This is the wall of a small underwater lamp. Light leaves through it sideways, so it must be clear all round, and it must keep out fresh water at 3 bar.

It stands between two flat plates: a base 10 mm thick and a lid 6 mm thick. Four M4 x 60 screws on a radius of 38 mm, each with a 0.8 mm washer, pass through the lid outside the wall and thread into the base. They need at least 8 mm of thread there and must not come out below. About the same axis, the lamp's insides reach out to a radius of 28.7 mm and up to 33 mm above the base.

We use four of these a year.

The screws settle the height. Lid and washer use 6.8 mm of the 60, and 8 to 10 mm must sit in the base, so the wall can be 43.2 to 45.2 mm high. I choose 44 mm.

Their inner sides are at a radius of 36 mm. An outside diameter of 70 mm clears them by 1 mm, and a 60 mm bore clears the insides by 1.3 mm. That is a 5 mm wall. At 3 bar the hoop stress is 0.3 x 35 / 5 = 2.1 MPa, and at most 0.3 x 32.5 / 2.5 = 3.9 MPa in the thinner lips at the ends, both low for acrylic.

Clear acrylic tube is cut off and both ends are turned. Each end keeps a lip 65 mm across and 1.6 mm high, with a shoulder outside it. An O-ring of 2 mm cord lies round the lip and is squeezed by 20% when the plate meets the lip. The lip sets the squeeze, so the screws cannot crush the ring. With the water pressing on the lid, the lips carry about 1150 N on 491 mm², or 2.3 MPa.

CAD program (build123d, mm):

```python
"""Light tube."""

from build123d import *

LIGHT_LIP, LIP_H = 65, 1.6  # seats of face O-rings of 2 mm cord, squeezed 20%
LIGHT_D = 70
LIGHT_BORE = 60
LIGHT_H = 44


def half_section(outside, bore=None):
    """The half section of a round piece; both lists hold (diameter, z) with z rising."""
    bore = bore or [(0, outside[0][1]), (0, outside[-1][1])]
    with BuildSketch(Plane.XZ) as section:
        Polygon(*[(d / 2, z) for d, z in [*outside, *reversed(bore)]], align=None)
    return section.sketch


LIGHT_END = [(LIGHT_D, LIGHT_H - LIP_H), (LIGHT_LIP, LIGHT_H - LIP_H), (LIGHT_LIP, LIGHT_H)]
LIGHT_WALL = [(d, LIGHT_H - z) for d, z in reversed(LIGHT_END)] + LIGHT_END

with BuildPart() as tube:
    revolve(half_section(LIGHT_WALL, [(LIGHT_BORE, 0), (LIGHT_BORE, LIGHT_H)]), Axis.Z)

result = tube.part
```
